Four supports carry the upper half of a robot, about 60 kg, across an open slot that laser scanners look through. Each stands between a 6 mm steel plate whose top is 134 mm above the floor and a tray whose underside is at 215 mm, with 8 mm of tray and frame to clamp above; both joints have 9 mm holes on the support's axis, and covers leave a 24 mm wide gap around it. Side to side the supports are 356 mm apart, and a push of 80 N at 1.2 m height must pass through them. With 80 needed a year, all must match in length so that the tray lies flat.

The neighbours fix the length: 215 − 134 = 81 mm. What remains to choose is the section and how it is held.

Weight gives about 147 N a post. The push adds 80 × 1.066 / (2 × 0.356) = 120 N on one side, so the load is small. A round bar of 20 mm leaves 6 mm of steel around an M8 thread and a broad end face to clamp on, with 2 mm of air on each side in the covers' gap.

Free-cutting steel 11SMnPb30 suits a piece that is only faced, drilled and tapped, and turning holds the length that keeps the tray flat.

Both ends have M8 threads 20 mm deep in 24 mm holes. An M8 × 20 screw gets 14 mm of thread below and 12 mm above. The middle 33 mm stay solid, and the end edges have 0.5 mm chamfers.

The model, in build123d:

```python
"""Post. z = 0 is its lower end, 134 mm above the floor."""

from build123d import *

HOOD_Z = 215
BREAK = 0.5
SHELF_T = 6
POST_D = 20
POST_THREAD = 20
POST_DRILLED = 24
CASTOR_H = 128
SHELF_TOP = CASTOR_H + SHELF_T
POST_L = HOOD_Z - SHELF_TOP
UP = (Align.CENTER, Align.CENTER, Align.MIN)

with BuildPart() as post:
    Cylinder(POST_D / 2, POST_L, align=UP)
    chamfer(post.edges().filter_by(GeomType.CIRCLE), BREAK)
    with Locations((0, 0, 0), (0, 0, POST_L)):  # M8
        Cylinder(4, 2 * POST_THREAD, mode=Mode.SUBTRACT)
        Cylinder(3.4, 2 * POST_DRILLED, mode=Mode.SUBTRACT)

result = post.part
```
